- Keeps a light torque on a gauge's pointer spindle, always toward zero, so that play in gears and pivots doesn't show in the reading.
- Rate: 0.02 to 0.1 N·mm per quarter turn. More would load the pressure element; less might not overcome friction.
- It sits wound half a turn at zero. The spindle then winds it up to 296° further.
- Inner end: brass collet on the spindle, with a groove 4.7 mm in diameter and 0.6 mm wide between 5.5 mm rims.
- Outer end: fixed brass column, 4 mm in diameter, its axis 13.3 mm from the spindle's.
- Room: 16 mm radius about the spindle. From the groove's mid-plane there is 2.7 mm to a plate behind and 2.5 mm to a moving gear in front.
- Dry air, -60 to +60 °C, on pipes that shake.
- One per gauge, 50,000 gauges a year.

A weak torque over more than a full turn calls for a long, thin spiral. I coil phosphor bronze flat wire, 0.15 × 0.6 mm, in 19 half turns that widen outward. The 0.6 mm width fills the collet's groove.

The wire in the coils is about 405 mm long. Its rate is 110,000 × 0.6 × 0.15³ / (12 × 405) = 0.046 N·mm per radian, or 0.07 N·mm a quarter turn, inside the range asked for. Fully wound, at 180 + 296 = 476° or 8.3 radians, it gives 0.38 N·mm. The bending stress is then 6 × 0.38 / (0.6 × 0.15²) = 169 MPa, which is low for spring-hard bronze.

Coils that touch would rub and spoil the reading, so most are spaced 1 mm apart, with 0.85 mm of air between them.

The outer end runs straight to the column and hooks 120° round it, with 0.05 mm left for solder. Bronze takes that solder readily. Heat setting after coiling keeps the spiral from relaxing later.

CAD program (CadQuery, mm):

```python
"""Hairspring."""

import math

import cadquery as cq

SOLDER_GAP = 0.1
HAIR_COLUMN = (-13, -3)
COLUMN_D = 4
COLLET_SEAT = 4.7
HAIR_T, HAIR_W, HAIR_PITCH, HAIR_TURNS, HAIR_HOOK = 0.15, 0.6, 1, 9, 120
HOOK_R = (COLUMN_D + SOLDER_GAP + HAIR_T) / 2
HAIR_CROSSINGS = [(COLLET_SEAT + HAIR_T) / 2 + max(k - 1, 0) * HAIR_PITCH / 2 for k in range(2 * HAIR_TURNS + 1)]
HAIR_CROSSINGS.append(HOOK_R - HAIR_COLUMN[0])
HAIR_RADII = [(a + b) / 2 for a, b in zip(HAIR_CROSSINGS, HAIR_CROSSINGS[1:])]


def hook_point(angle):
    """Point of the hook around the column, at an angle from +x."""
    a = math.radians(angle)
    return (HAIR_COLUMN[0] + HOOK_R * math.cos(a), HAIR_COLUMN[1] + HOOK_R * math.sin(a))


path = cq.Workplane("XY").moveTo(HAIR_CROSSINGS[0], 0)
side = 1
for start, end, radius in zip(HAIR_CROSSINGS, HAIR_CROSSINGS[1:], HAIR_RADII):
    path = path.threePointArc((side * (start - end) / 2, side * radius), (-side * end, 0))
    side = -side
path = (
    path.lineTo(-HAIR_CROSSINGS[-1], HAIR_COLUMN[1])
    .threePointArc(hook_point(180 + HAIR_HOOK / 2), hook_point(180 + HAIR_HOOK))
    .wire()
)

result = (
    cq.Workplane("XZ")
    .center(HAIR_CROSSINGS[0], 0)
    .rect(HAIR_T, HAIR_W)
    .sweep(path, transition="transformed")
)
```
